Every servo motor must show its ratings, type and serial number for as long as it is in use, 20,000 motors a year. The place is the top of the powder-coated aluminium body: a flat about 31 mm wide between rounded edges, free from 10 to 120 mm behind the mounting face. A 2.5 mm dowel hole on its centre line, 89 mm behind that face, should be covered too. The surface may reach 100 °C and gets dust, splashes and wiping.

Self-adhesive polyester film takes the heat and the wiping, and a steel-rule die cuts it cheaply. The label is 54 x 27 mm and 0.1 mm thick. On a 31 mm flat, 27 mm leaves 2 mm on each side, so the film never bends over the rounded edges, where it would start to lift. The corners have a 2 mm radius, since sharp ones catch a cloth and peel.

With its middle 66.5 mm behind the mounting face, the label reaches back to 93.5 mm. That covers the dowel hole with about 3 mm of film stuck down beyond its edge.

CAD program (FreeCAD, mm):

```python
"""Rating label."""

import FreeCAD as App
import Part
from FreeCAD import Vector

LABEL_L = 54
LABEL_W = 27
LABEL_T = 0.1
LABEL_CORNER = 2

label = Part.makeBox(LABEL_L, LABEL_W, LABEL_T, Vector(-LABEL_L / 2, -LABEL_W / 2, 0))
corners = [
    e for e in label.Edges
    if e.BoundBox.XLength < 0.01 and e.BoundBox.YLength < 0.01
]
label = label.makeFillet(LABEL_CORNER, corners)

result = label
Part.show(result)
```
